This is the rotating hub of an AGV drive wheel and also the last gear of the reducer inside it. Positions count from the wheel's mid-plane, positive toward the brake.

- Two bearings, 125 mm outside and 13 mm wide, fill −33 to −20 and 20 to 33. Their outer rings are pressed in.
- Three planets, module 1.25, 36 teeth, 20°, on a 35.625 mm radius, run from −19.1 to −6.1. A fixed housing 108 mm across fills the rest of the inside.
- The tyre's steel core has a 136 mm bore and a web from −6 to 6, with eight 6.6 mm holes on a 148 mm circle. It must come off toward the brake. Its rim is 160 mm inside.
- Loads: 8 kN radial, 4 kN sideways at the tread (radius 102.5), 266 N m from a brake stop.
- 300 a year.

Gear and hub are one piece, so no joint between them has to carry the 266 N m. The planets fix 93 internal teeth. Each mesh carries 266 / 0.0581 / 3 = 1.5 kN, which 42CrMo4 at 30 HRC takes without further hardening, so the bearing seats stay as turned.

The teeth run from −19.5 to −5. On both sides the bore opens to 120.5 mm, beyond the 119.4 mm root circle, so the broach cuts free. The same relief leaves 2.2 mm shoulders for the bearings, which sit in 124.97 mm bores with 5.5 mm of wall around them.

Outside, an 8 mm flange 158 mm across stands on the motor side of the web, with eight M6 threads. From there to the brake end the hub is 135.9 mm, so the tyre core slides off that way. The flange clears the core's 160 mm rim by 1 mm all round.

CAD program (CadQuery, mm):

```python
"""Output ring gear."""

import math
import cadquery as cq

PRESSURE_ANGLE = 20
LARGE_SLIP = 0.1
PRESS = 0.03
LEAD = 0.5
WHEEL_W = 66
HALF_W = WHEEL_W / 2
WEB_T = 12
HUB_D, HUB_FLANGE_D, HUB_FLANGE_T, HUB_RELIEF = 136, 158, 8, 120.5  # the tyre comes off toward the brake and leaves the reducer shut
WHEEL_SCREW_R, WHEEL_SCREW_ANGLES = 74, range(0, 360, 45)
WHEEL_BEARING = (100, 125, 13)  # 61820
BEARING_IN = HALF_W - WHEEL_BEARING[2]
SECOND_M, SECOND_SUN, SECOND_PLANET = 1.25, 21, 36
SECOND_RING = SECOND_SUN + 2 * SECOND_PLANET
BACKLASH, RING_ADDENDUM = 0.07, 0.75  # off each gear, whose teeth are not ground; modules
OUTPUT_TEETH = (-BEARING_IN + LEAD, -5)


def polar(radius, angle):
    return radius * math.cos(math.radians(angle)), radius * math.sin(math.radians(angle))


def chamfered(outside, inside):
    """Closed outline (radius, z) of a turned piece from corners as (diameter, z). A third number on a corner is its chamfer."""
    loop, points = outside + inside[::-1], []
    for k, (d, z, *size) in enumerate(loop):
        corner = cq.Vector(d / 2, z)
        ways = [(cq.Vector(n[0] / 2, n[1]) - corner).normalized() for n in (loop[k - 1], loop[(k + 1) % len(loop)])]
        spots = [corner + way * size[0] for way in ways] if size else [corner]
        points.extend((spot.x, spot.y) for spot in spots)
    return points


def ring_bore(module, teeth, shift=0):
    return module * (teeth - 2 * RING_ADDENDUM + 2 * shift)


def half_tooth(module, teeth, shift, backlash, radius):
    """Half the angle that an involute tooth takes up at a radius."""
    pressure = math.radians(PRESSURE_ANGLE)
    here = math.acos(min(1, module * teeth / 2 * math.cos(pressure) / radius))
    thickness = module * (math.pi / 2 + 2 * shift * math.tan(pressure)) - backlash
    return math.degrees(thickness / (module * teeth) + math.tan(pressure) - pressure - math.tan(here) + here)


def ring_gaps(module, teeth, shift, backlash, inner, outer, z, height):
    """The gaps of an internal gear between two diameters, with a gap on +x."""
    radii = [inner / 2 - 0.2 + (outer / 2 - inner / 2 + 0.2) * share for share in (0, 0.5, 1)]
    angles = [half_tooth(module, teeth, shift, -backlash, r) for r in radii]
    near = [polar(r, -a) for r, a in zip(radii, angles)]
    far = [polar(r, a) for r, a in zip(radii, angles)]
    gap = (
        cq.Workplane("XY", origin=(0, 0, z))
        .moveTo(*near[0])
        .threePointArc(near[1], near[2])
        .threePointArc((outer / 2, 0), far[2])
        .threePointArc(far[1], far[0])
        .close()
        .extrude(height)
        .val()
    )
    return cq.Workplane("XY").polarArray(0, 0, 360, teeth).eachpoint(lambda loc: gap.moved(loc))


OUTPUT_BORE, OUTPUT_ROOT = ring_bore(SECOND_M, SECOND_RING), SECOND_M * (SECOND_RING + 2.5)
HUB_BORE = WHEEL_BEARING[1] - PRESS  # N7
HUB_FLANGE_AT = -WEB_T / 2 - HUB_FLANGE_T
OUTPUT_RING = ([(HUB_D, -HALF_W, LEAD), (HUB_D, HUB_FLANGE_AT), (HUB_FLANGE_D, HUB_FLANGE_AT, LEAD), (HUB_FLANGE_D, -WEB_T / 2, LEAD),
                (HUB_D - LARGE_SLIP, -WEB_T / 2), (HUB_D - LARGE_SLIP, HALF_W, 1)],
               [(HUB_BORE, -HALF_W, LEAD), (HUB_BORE, -BEARING_IN), (HUB_RELIEF, -BEARING_IN), (HUB_RELIEF, OUTPUT_TEETH[0]), (OUTPUT_BORE, OUTPUT_TEETH[0]),
                (OUTPUT_BORE, OUTPUT_TEETH[1]), (HUB_RELIEF, OUTPUT_TEETH[1]), (HUB_RELIEF, BEARING_IN), (HUB_BORE, BEARING_IN), (HUB_BORE, HALF_W, LEAD)])

ring = cq.Workplane("XZ").polyline(chamfered(*OUTPUT_RING)).close().revolve(360, (0, 0, 0), (0, 1, 0))
screws = (
    cq.Workplane("XY")
    .pushPoints([polar(WHEEL_SCREW_R, angle) for angle in WHEEL_SCREW_ANGLES])
    .circle(6 / 2)
    .extrude(HALF_W, both=True)
)
gaps = ring_gaps(SECOND_M, SECOND_RING, 0, BACKLASH, OUTPUT_BORE, OUTPUT_ROOT, -HALF_W, WHEEL_W)

result = ring.cut(screws).cut(gaps)
```
